The front of a 300 kg transport cart rests on two swivel casters. This part carries both of them between the frame's side ribs.

- The ribs' inner faces are 513 mm apart; the part is welded between them.
- Two upright legs, 10 mm thick, meet it from below at 190 mm either side of the middle.
- Its underside lies 125 mm above the ground. The floor sheet is at 197 mm.
- Each caster pushes up with as much as 1.8 kN, both at once, 180 mm either side of the middle. Travelling forward, the wheels stand straight below the part's centreline; in reverse they stand 50 mm ahead of it.
- It is coated after welding, indoors.
- 60 a year.

In reverse the wheels stand 50 mm off the centreline and twist the beam, so I want a closed section; an angle or channel would be soft in twist. A stock box tube, 40 x 30 x 3 mm in S235, laid flat, is simply sawn to 513 mm.

Bending is mild, because the casters stand close to the ribs: 1.8 kN x 76.5 mm = 138 Nm. The section gives about 2,900 mm³ at its weakest place, so 48 MPa.

Both ends are closed by the ribs when welded. A 5 mm hole in the middle of the underside lets the hot air out. It goes through one wall only.

CAD program (build123d, mm):

```python
"""Caster beam. A box tube, vented for welding; it carries the front casters, with up to 1.8 kN each. z = 0 is its underside, 125 above the ground"""

from build123d import *

WIDTH = 630
SIDE = WIDTH / 2
SKIN = 1.5
LEDGE = 52
PLATE = 5
FRAME = 3
RIB_Y = SIDE - LEDGE - SKIN  # the outer face of the side ribs
BEAM_W = 40
BEAM_H = 30
BEAM_R = 4.5
BEAM_VENT = 5
UP = (0, 0, 1)
DOWN = (0, 0, -1)
CUT = Mode.SUBTRACT


def at(x, y, z, way=UP):
    """A place whose z points along way; on an upright face its y points up."""
    return Plane((x, y, z), Vector(UP).cross(Vector(way)) if way[2] == 0 else (1, 0, 0), way).location


def outline(points):
    """A polygon; a third number rounds that corner."""
    with BuildSketch() as sketch:
        Polygon(*[p[:2] for p in points], align=None)
        for p in (p for p in points if len(p) > 2):
            fillet(sketch.vertices().sort_by_distance((p[0], p[1], 0))[0], p[2])
    return sketch.sketch


def oblong(x0, x1, y0, y1, r=0):
    return outline([(*p, r) if r else p for p in ((x0, y0), (x1, y0), (x1, y1), (x0, y1))])


def prism(sketch, axis, a, b, mode=Mode.ADD):
    """Extrudes from a to b along an axis; the sketch is drawn in (y, z), (x, z) or (x, y)."""
    a, b = sorted((a, b))
    plane = {"x": Plane.YZ.offset(a), "y": Plane.XZ.offset(-b), "z": Plane.XY.offset(a)}[axis]
    extrude(sketch.moved(plane.location), b - a, dir=plane.z_dir, mode=mode)


def holes(places, d, depth=16):
    with Locations(*places):
        Cylinder(d / 2, depth, align=(Align.CENTER, Align.CENTER, Align.MAX), mode=CUT)


def box_beam(width=BEAM_W, height=BEAM_H):
    half = width / 2
    prism(oblong(-half, half, 0, height, BEAM_R), "y", PLATE - RIB_Y, RIB_Y - PLATE)
    prism(oblong(FRAME - half, half - FRAME, FRAME, height - FRAME, BEAM_R - FRAME), "y", PLATE - RIB_Y, RIB_Y - PLATE, CUT)


with BuildPart() as part:
    box_beam()
    holes([at(0, 0, 0, DOWN)], BEAM_VENT, FRAME)

result = part.part
```
